An arm of a walking toy swings on this part. Distances are from the toy's mid-plane, outward.

- Inner end: a drive lever, 0.61 thick, from 9.3 to 9.91, with a 1.64 mm square hole. It must never turn on the pivot.
- Inner bearing: steel bracket, 10.05 to 10.66, hole 2.3 mm.
- Outer bearing: body shell, 20.05 to 20.3, hole 4.8 mm. It slides on from outside after the pivot is in.
- Arm plate: 0.46 thick, hole 3.1 mm, inner face at 23.5. It must turn with the pivot in walking but slip at 20 to 40 N mm when posed by hand.
- Bought parts for that: a curved washer, bore 3.2, giving 45 N when squeezed to 0.7 mm, and a DIN 6799 2.3 clip, 0.6 thick.
- The arm's shell leaves room out to 30 mm.
- A squeeze on the shoulders pushes 30 N inward along the axis.
- 100,000 a year.

Friction alone joins arm and pivot, so the pivot has to set the squeeze on the washer. A 4.6 mm collar ends at 23.5 as a seat for the arm plate. The clip's groove ends at 25.26, so the clip, pressed outward, leaves the washer its 0.7 mm. Heading can't form a groove, so this one feature is turned.

The rest is cold headed from C10C wire and zinc plated. Diameters grow from the inner end to the collar, so the pivot enters the bracket from outside and the shell then slides over the collar.

At the inner end a 1.6 mm square takes the lever and is riveted over it. At 40 N mm it sees 40 / (0.208 × 1.6³) = 47 MPa, so the arm slips long before the square suffers.

The step from 3.0 to 2.2 mm, at 10.76, rests on the bracket when the shoulders are squeezed: 30 N on 2.9 mm² is 10 MPa.

The model, in build123d:

```python
"""Arm pivot."""

import math
from build123d import *

ARM_PLATE_T = 0.46
PLAY = 0.1  # of a pivot in its hole
RIVET_H, LEAD_IN = 0.3, 0.3
ARM_Y = 23.5
ARM_SHAFT_D, ARM_JOURNAL_D, ARM_COLLAR_D, ARM_COLLAR_IN, LEVER_AF, LEVER_HEAD_D = 3, 2.2, 4.6, 19.4, 1.6, 2.4
LEVER_IN = 9.3
LEVER_T = 0.61
STIRRUP_IN = 10.85
STIRRUP_T = 0.61
STIRRUP_BOSS_H = 0.8
WAVE_GAP = 0.7
CLIP_GROOVE_D = 2.3
CLIP_T = 0.6


def rounded(points, radii):
    """A polygon with a radius at each corner."""
    points = [Vector(p) for p in points]
    corners = list(zip(points, radii if isinstance(radii, list) else [radii] * len(points)))
    if sum(a.cross(b).Z for a, b in zip(points, points[1:] + points[:1])) < 0:
        points.reverse()
    with BuildSketch() as sketch:
        Polygon(*[(p.X, p.Y) for p in points], align=None)
        for radius in sorted({r for _, r in corners if r}):
            fillet([v for v in sketch.vertices() if any(r == radius and (p - Vector(v)).length < 1e-4 for p, r in corners)], radius)
    return sketch.sketch


def squared(flats, d):
    """A square pressed on a round shank, which rounds its corners."""
    with BuildSketch() as sketch:
        Rectangle(flats, flats)
        Circle(d / 2, mode=Mode.INTERSECT)
    return sketch.sketch


def lead_in(z, d, length=LEAD_IN, by=LEAD_IN):
    """What a lead-in takes off a diameter that begins at z; with a negative length it runs down from there."""
    with BuildPart() as ring:
        with BuildSketch(Plane.XZ):
            add(rounded([(d / 2 - by, z), (d / 2 + by / 2, z), (d / 2 + by / 2, z + 1.5 * length)], 0))
        revolve(axis=Axis.Z)
    return ring.part


def stepped(steps, start, lead_ins=()):
    """A shaft along z, from (diameter or section, where it ends)."""
    with BuildPart() as part:
        for section, end in steps:
            with BuildSketch(Plane.XY.offset(start)):
                add(section) if isinstance(section, Sketch) else Circle(section / 2)
            extrude(amount=end - start)
            start = end
        for cone in lead_ins:
            add(lead_in(*cone), mode=Mode.SUBTRACT)
    return part.part


def tail_length(section, head_d):
    """The length of shank that is upset into a rivet head."""
    return RIVET_H * math.pi * head_d**2 / 4 / (section.area if isinstance(section, Sketch) else math.pi * section**2 / 4)


ARM_PIVOT_SHOULDER = STIRRUP_IN - STIRRUP_BOSS_H + STIRRUP_T + PLAY
ARM_OUT = ARM_Y + ARM_PLATE_T
CLIP_IN = ARM_OUT + WAVE_GAP
CLIP_GROOVE = (CLIP_IN - 0.05, CLIP_IN + CLIP_T)


def make_arm_pivot(folded=True, grooved=True):
    """The lever is riveted on its inner end. The arm is only sprung against its collar, and slips there if it is forced or posed.
    Drawn as fitted, with the rivet head upset; folded=False gives the pivot as made, with a straight square tail that passes through bracket and lever."""
    square, end = squared(LEVER_AF, ARM_JOURNAL_D - 0.2), CLIP_GROOVE[1] + 1.3
    groove = [(ARM_SHAFT_D, CLIP_GROOVE[0]), (CLIP_GROOVE_D, CLIP_GROOVE[1])]
    steps = [(square, LEVER_IN + LEVER_T), (ARM_JOURNAL_D, ARM_PIVOT_SHOULDER), (ARM_SHAFT_D, ARM_COLLAR_IN), (ARM_COLLAR_D, ARM_Y), *groove * grooved, (ARM_SHAFT_D, end)]
    lead_ins = [(ARM_Y, ARM_COLLAR_D, -LEAD_IN, 0.2), (end, ARM_SHAFT_D, -LEAD_IN)]
    if folded:
        return stepped([(LEVER_HEAD_D, LEVER_IN), *steps], LEVER_IN - RIVET_H, lead_ins)
    tip = LEVER_IN - tail_length(square, LEVER_HEAD_D)
    return stepped(steps, tip, [(tip, ARM_JOURNAL_D - 0.2), *lead_ins])


result = make_arm_pivot()
```
